The table of a robot cell on castors carries four posts with the robot above, a conveyor and the guards. 300 a year; the cell's mass is limited, so keep it under 30 kg.

Datum: centre of the top.
- Base: 40 mm beams under all four edges, centred at 470. M8 screws into slot nuts at ±300 on each side; heads flush.
- Posts: 80 square at (±360, ±360), about 150 N each, with M8 end threads on a 40 mm square. Screws come from below.
- Cable holes, 30 mm: (±360, -360) and (-425, -385).
- M5 fixings from above: guards at 477 from the centre, ±160 and ±440 along both sides and the rear, and (±475, -477); conveyor at x ±77 and ±99, y 17 and -141.
- From below: connector box, M5, (-200, -245) and (-200, -435); stop box, M4, (-302.2, -439.5) and (-330.7, -430.2).
- Hands touch the edges.

Nearly everything bolts to this plate, so it is one flat sheet: 1,000 x 1,000 x 10 mm of 5052 aluminium, about 27 kg. Steel of that thickness would weigh 78 kg. It is laser-cut and then drilled, tapped and countersunk; 300 a year need no tool.

The posts stand inside the beams, so the plate bends between them. A post's centre is 90 mm from the beam's inner edge: 150 × 90 = 13,500 N·mm. Over a strip as wide as the post, 80 × 10² / 6 = 1,333 mm³, that is 10 MPa.

Ten millimetres also hold full M5 threads, so guards, conveyor and connector box need no loose nuts. They take the M8 countersunk heads too, which end 0.2 mm under the surface. The post screws pass through 9 mm holes.

The corners have 3 mm radii, and the outer edges are broken by 0.4 mm for hands.

The part in build123d (millimetres):

```python
"""Table. The origin is the centre of the underside; the top, the brief's datum, is at z = 10."""

from typing import NamedTuple
from build123d import *

PITCH = {3: 0.5, 4: 0.7, 5: 0.8, 6: 1.0, 8: 1.25}
CLEAR = {3: 3.4, 4: 4.5, 5: 5.5, 6: 6.6, 8: 9.0}
SINK = 2.24  # head over thread of an ISO 10642 screw
DRILL_POINT = 0.3  # length over diameter, at 118 degrees
EDGE_BREAK = 0.4  # on the plate's outer edges, above and below
TABLE_W = 1000
DECK_T = 10
POST_W = 80
POST_AT = 360
BEAM_W, LEG_AT = 40, 470
TABLE_SCREW_AT = 300
GUARD_AT = 492
ANGLE_HOLE = 15
ANGLES_AT = (-440, -160, 160, 440)
FRONT_ANGLE_X = 475
GROMMET_HOLE = 30
CONVEYOR_Y = -62
CONVEYOR_W = 120
STAND_X = 88
STAND_PITCH = 22
STAND_HOLE_Y = 19
STOP_AT = (-322, -452)
STOP_TURN = -18
BOX_AT = (-200, -340)
BOX_SCREW_Y = 95
STOP_FEET = [(-15, 18), (15, 18)]
DUCTS = [(-POST_AT, -POST_AT), (POST_AT, -POST_AT)]  # the front posts carry the cables
TABLE_RISER = (-425, -385)
SIDES = (-1, 1)
DOWN = (0, 0, -1)
ON_BASE = (Align.CENTER, Align.CENTER, Align.MIN)


class Bore(NamedTuple):
    """A hole from its mouth inward: plain, tapped (d is the thread), counterbored, countersunk, or reamed as deep as fit."""

    at: tuple
    way: tuple
    d: float
    depth: float
    thread: float = 0
    seat: tuple = ()
    sink: float = 0
    fit: float = 0

    @property
    def drill(self):
        return round(self.d - PITCH[self.d], 2) if self.thread else self.d

    @property
    def blind(self):
        return 0 < self.thread + self.fit < self.depth


def bore(holes):
    for hole in holes:
        with Locations(Plane(hole.at, z_dir=hole.way)):
            Cylinder(hole.drill / 2, hole.depth, align=ON_BASE, mode=Mode.SUBTRACT)
            if hole.thread:
                Cylinder(hole.d / 2, hole.thread, align=ON_BASE, mode=Mode.SUBTRACT)
            if hole.seat:
                Cylinder(hole.seat[0] / 2, hole.seat[1], align=ON_BASE, mode=Mode.SUBTRACT)
            if hole.sink:
                Cone(hole.sink / 2, 0, hole.sink / 2, align=ON_BASE, mode=Mode.SUBTRACT)
            if hole.fit and hole.blind:
                with Locations((0, 0, hole.depth)):
                    Cone(hole.d / 2, 0, DRILL_POINT * hole.d, align=ON_BASE, mode=Mode.SUBTRACT)


def turned(angle, x, y):
    return tuple(Vector(x, y).rotate(Axis.Z, angle))[:2]


def ports(wide):
    steps = [-wide / 2 + BEAM_W * (n + 0.5) for n in range(wide // BEAM_W)]
    return [(x, y) for x in steps for y in steps]


def panel_outline(wide, high, gate=None):
    with BuildSketch() as panel:
        RectangleRounded(wide, high, 3)
        if gate:
            with Locations((0, -high / 2)):
                RectangleRounded(gate[0], 2 * gate[1], 8, mode=Mode.SUBTRACT)
    return panel.sketch


def through(spots, d, thick=DECK_T, **kind):
    return [Bore((x, y, thick), DOWN, d, thick, **kind) for x, y in spots]


POSTS = [(x * POST_AT, y * POST_AT) for x in SIDES for y in SIDES]
POST_SCREWS = [(x + a, y + b) for x, y in POSTS for a, b in ports(POST_W)]
TABLE_SCREWS = [turned(90 * n, LEG_AT, side * TABLE_SCREW_AT) for n in range(4) for side in SIDES]
GUARD_ANGLES = [Rot(0, 0, angle) * Pos(at, -GUARD_AT) for angle in (90, 270, 180) for at in ANGLES_AT]
FRONT_ANGLES = [Pos(side * FRONT_ANGLE_X, -GUARD_AT) for side in SIDES]
STANDS = [Pos(side * STAND_X, CONVEYOR_Y) * Rot(0, 0, angle) * Pos(0, CONVEYOR_W / 2) for angle in (180, 0) for side in SIDES]
ANGLE_SCREWS = [tuple((place * Pos(0, ANGLE_HOLE)).position)[:2] for place in GUARD_ANGLES + FRONT_ANGLES]
STAND_SCREWS = [tuple((place * Pos(side * STAND_PITCH / 2, STAND_HOLE_Y)).position)[:2] for place in STANDS for side in SIDES]
BOX_SCREWS = [(BOX_AT[0], BOX_AT[1] + side * BOX_SCREW_Y) for side in SIDES]
STOP_SCREWS = [tuple(Vector(STOP_AT) + Vector(turned(STOP_TURN, x, y)))[:2] for x, y in STOP_FEET]
TABLE_GROMMETS = [*DUCTS, TABLE_RISER]
TABLE_BORES = [*through(POST_SCREWS, CLEAR[8]), *through(TABLE_GROMMETS, GROMMET_HOLE),
               *through(TABLE_SCREWS, CLEAR[8], sink=8 * SINK + 0.4), *through(STOP_SCREWS, CLEAR[4]),
               *through(ANGLE_SCREWS + STAND_SCREWS + BOX_SCREWS, 5, thread=DECK_T)]
shape = panel_outline(TABLE_W, TABLE_W)
thick = DECK_T
holes = TABLE_BORES
edge = EDGE_BREAK

with BuildPart() as sheet:
    extrude(shape, thick)
    if edge:
        chamfer(sheet.faces().filter_by(Plane.XY).edges(), edge)
    bore(holes)

result = sheet.part
```
